A drone's plastic spray vessel has a drain port low on its front wall, shut by a screwed plastic cap. The joint between them has to stay tight.

Everything is centred on the port. The port is a 46 mm hole in a flat area of the wall. The cap's flat flange reaches out to a diameter of 83 mm. Four M4 screws hold it, evenly spaced on a 64 mm circle. Round each screw the cap has a boss, 7.8 mm across, which stands on the screw's countersunk rivet nut in the wall and keeps flange and wall 2 mm apart.

The liquid stands at most 0.4 m above the port, about 4 kPa. It may be pesticide or dissolved fertiliser. Wall and flange are flexible and not quite flat. The cap comes off for cleaning. 20,000 a year.

Plastic flanges bow between their screws, and solid rubber would bow them further. At 4 kPa a soft seal is enough, so I take closed-cell EPDM foam, cut from 3 mm sheet on a steel-rule die.

The bosses leave 2 mm, so the foam is squeezed by a third, and 1 mm of travel remains to follow the bow between the screws.

The ring runs from 46 mm, flush with the port so that no step holds residue, to 79 mm, just inside the flange's edge. The four holes are 8 mm, 0.2 mm larger than the bosses; that way the bosses locate the ring and reach the rivet nuts without pinching foam. Between port and holes 5 mm of foam remains as the actual seal, and 3.5 mm outside them holds the ring together.

The part in FreeCAD (millimetres):

```python
"""Dump gasket."""

import math

import FreeCAD as App
import Part
from FreeCAD import Vector


def sin(angle):
    return math.sin(math.radians(angle))


def cos(angle):
    return math.cos(math.radians(angle))


def polar(radius, angle):
    return radius * cos(angle), radius * sin(angle)


def ring_of(radius, count, start=0):
    return [polar(radius, start + 360 * k / count) for k in range(count)]


def posts(spots, d, z0, z1):
    """Round bosses or cored holes, d across, from z0 up to z1."""
    return [Part.makeCylinder(d / 2, z1 - z0, Vector(x, y, z0)) for x, y in spots]


def rod(d, z0, z1):
    return posts([(0, 0)], d, z0, z1)[0]


DUMP_D = 46
DUMP_SCREWS = ring_of(32, 4, 45)
DUMP_FLANGE = 77
DUMP_FOAM = 3
DUMP_BOSS = 7.8


def make_dump_gasket():  # closed-cell EPDM
    part = rod(DUMP_FLANGE + 2, 0, DUMP_FOAM)
    part = part.cut(rod(DUMP_D, 0, DUMP_FOAM))
    return part.cut(posts(DUMP_SCREWS, DUMP_BOSS + 0.2, 0, DUMP_FOAM))


result = make_dump_gasket()
Part.show(result)
```
